The steel bowl of a centrifuge hangs by its flange in a plastic deck, on a bead of sealant. Two ties on opposite sides must keep it seated when the carton is dropped upside down. Yearly need: 3,000.

Take the bowl's axis and the underside of its floor as datum. An M4 stud points down from the floor at 52 mm radius; its welded flange is 0.8 mm thick. The deck offers a screw boss at 88 mm radius, facing down, 66.5 mm above the datum, for a 2.9 mm screw. Between them is the bowl's wall, 74.5 mm in outside radius, which you mustn't touch. Stay within 110 mm radius.

The bowl weighs about 0.6 kg. A carton that falls 0.75 m and stops in 25 mm of padding sees 30 g on average, which puts about 90 N on each tie. The air round it is warm and may be damp.

Stud and boss lie 36 mm apart in radius and 66.5 mm in height, with the bowl's wall between. A strap bent into a Z joins them with two bends. It is laser-cut from 3 mm S355MC and zinc-plated against damp.

The foot lies under the stud's flange. The riser's inner face stands at 77 mm radius, 2.5 mm off the bowl. The tab meets the underside of the boss and presses on it when the bowl tries to leave its seat, so the screw in the plastic only has to keep the strap from tilting. Bends have a 3 mm inside radius.

The strap is 16 mm wide. Its weakest section is at the 4.5 mm stud hole, with 11.5 mm of width left. If the stud alone had to resist all the bending, 90 N × 36 mm would give about 190 MPa there. S355MC yields at 355 MPa at least, which leaves room for a peak of nearly twice the average. A 2 mm strap of DC01 would see about 420 MPa, and DC01 yields at 280 MPa at most, so it might bend and let the bowl lift.

The screw spares the stud most of this bending, because it keeps the tab from swinging outward. Over the strap's height of about 67 mm that takes 90 N × 36 mm / 67 mm, or about 48 N sideways. So the ties keep the bowl seated by themselves, and the sealant only has to seal.

The hole at the boss is 3.6 mm for a 2.9 mm screw, which takes up the tolerance of the bends and the spun bowl.

The part in build123d (millimetres):

```python
"""Bowl clip. A Z about the bowl's axis; the origin is level with the top of its foot."""

from build123d import *

M4_CLEAR = 4.5
M3_LOOSE = 3.6
DECK_T = 2.5
BOWL_DEEP = 76
BOWL_STUD_X = 52
STUD_FLANGE = 0.8
CLIP_W = 16
CLIP_T = 3  # S355MC; 2 mm of DC01 would yield when the carton is dropped upside down
CLIP_BOSS = 7
CLIP_FROM, CLIP_R, CLIP_SCREW_R, CLIP_TO = 44, 77, 88, 94  # radii of foot, riser, screw and tab
CLIP_H = BOWL_DEEP - DECK_T - CLIP_BOSS + STUD_FLANGE

back, tab = CLIP_R + CLIP_T, CLIP_H - CLIP_T
bends = {(CLIP_R, 0): CLIP_T, (back, -CLIP_T): 2 * CLIP_T, (back, tab): CLIP_T, (CLIP_R, CLIP_H): 2 * CLIP_T}
with BuildPart() as clip:
    with BuildSketch(Plane.XZ) as section:
        Polygon((CLIP_FROM, -CLIP_T), (back, -CLIP_T), (back, tab), (CLIP_TO, tab), (CLIP_TO, CLIP_H), (CLIP_R, CLIP_H), (CLIP_R, 0), (CLIP_FROM, 0), align=None)
        for corner, radius in bends.items():
            fillet(section.vertices().sort_by_distance(corner)[0], radius)
    extrude(amount=CLIP_W / 2, both=True)
    with Locations((BOWL_STUD_X, 0)):
        Hole(M4_CLEAR / 2)
    with Locations((CLIP_SCREW_R, 0)):
        Hole(M3_LOOSE / 2)

result = clip.part
```
